- Coupling between an upright drive shaft and a loaded meat spit that is set down on it from above.
- Datum: the shaft's shoulder, 29 mm across. The shaft above it is 24.96 mm up to height 18, then 15.9 mm.
- Shaft key: 8 mm wide, from 1 to 17 high, top 15.5 mm from the axis.
- The spit's foot is 90 mm across and rests at height 32. Its tongue, 25.8 mm wide and 82 long, reaches down to 19; its tip is chamfered 3 mm a side.
- The spit may arrive 5 mm off centre.
- Below: a bearing cap, 70 mm across, ends at -1. A drip pan's collar round it, 75 mm outside, ends at -8. Fat must not get inside the collar.
- 2,943 N down, 40 N m.
- Comes off by hand for washing.
- Yearly need: 150.

Everything but the drive slot and the keyway is round, so the hub is turned from stainless 304. The slot is then milled and the keyway broached.

It is 90 mm across, like the spit's foot, and its top face at height 32 takes the weight. The bore is 25 mm, a sliding fit that lifts off by hand. The web between shoulder and slot is 18 mm thick and houses the key.

The slot is 26 mm wide, 0.2 mm over the tongue, with its floor 1 mm below the tongue's end, so the weight never rests there. A 2 mm chamfer opens it to 30 mm. Against the tongue's 19.8 mm tip it catches a spit 5.1 mm aside.

A skirt hangs 15 mm below the shoulder. It overlaps the collar by 7 mm with 3.5 mm of air all round, so fat drips off outside it.

The keyway breaks through the slot's floor and reaches 15.8 mm from the axis, 1.3 mm past the shoulder's edge. Left open, it would let fat that creeps in under the tongue run down the 0.3 mm gap over the key and drop onto the bearing cap, inside the collar. So a sheet of food-grade silicone rubber, 26 x 50 mm and 0.5 mm thick, is glued lengthwise onto the slot's floor with food-grade silicone adhesive. On a 0.2 mm film of glue it stays 0.3 mm clear of the tongue. Its 14.5 mm hole grips the shaft's 15.9 mm end, so it shuts the gap between bore and shaft as well. Beside the bore the floor is only 0.5 mm wide, so a 2 mm bead of the adhesive also joins the sheet to each wall, in the room under the tongue's chamfer. Bore and keyway are wiped clean before the glue sets. The sheet lifts off with the hub and is washed with it; a torn or loose one is replaced. Try the first one with warm oil in the slot: none may reach the bearing cap.

The model, in build123d:

```python
"""Hub. The shaft's shoulder, from which the brief counts heights, is at z = 168 here."""

import math
from build123d import *

CUT = Mode.SUBTRACT
HUB_D, HUB_Z, HUB_TOP, SLOT_W, SLOT_Z = 90, 153, 200, 26, 186
HUB_KEYWAY = 15.8
SLOT_LEAD = 2
HUB_SEAT = 168


def plan(z):
    return Plane.XY.offset(z)


def front(y):
    return Plane.XZ.offset(-y)


def outline(points):
    """A sketch through (u, v) or (u, v, corner radius)."""
    with BuildSketch() as sketch:
        Polygon(*[p[:2] for p in points], align=None)
        for u, v, r in [p for p in points if len(p) == 3]:
            fillet(sketch.vertices().sort_by_distance((u, v, 0))[0], r)
    return sketch.sketch


def rectangle(us, vs, r=0):
    return outline([(*p, r) if r else p for p in ((us[0], vs[0]), (us[1], vs[0]), (us[1], vs[1]), (us[0], vs[1]))])


def prism(plane, sketch, depth, mode=Mode.ADD):
    extrude(plane * sketch, amount=abs(depth), dir=plane.z_dir * math.copysign(1, depth), mode=mode)


def block(xs, ys, zs, mode=Mode.ADD):
    prism(plan(zs[0]), rectangle(xs, ys), zs[1] - zs[0], mode)


def turned(points):
    """A half section through (radius, z), revolved about z."""
    revolve(Plane.XZ * outline(points), Axis.Z)


with BuildPart() as hub:
    r = HUB_D / 2
    turned([(41, HUB_Z), (r - 1, HUB_Z), (r, HUB_Z + 1), (r, HUB_TOP - 1), (r - 1, HUB_TOP), (12.5, HUB_TOP), (12.5, HUB_SEAT + 0.4), (12.9, HUB_SEAT), (41, HUB_SEAT)])
    half = [(SLOT_W / 2, SLOT_Z), (SLOT_W / 2, HUB_TOP - SLOT_LEAD), (SLOT_W / 2 + SLOT_LEAD, HUB_TOP)]
    prism(front(HUB_D), outline(half + [(-x, z) for x, z in half[::-1]]), 2 * HUB_D, CUT)
    block((-4, 4), (0, HUB_KEYWAY), (HUB_SEAT, HUB_TOP), CUT)  # a silicone sheet, glued onto the slot's floor, keeps fat out of it

result = hub.part
```
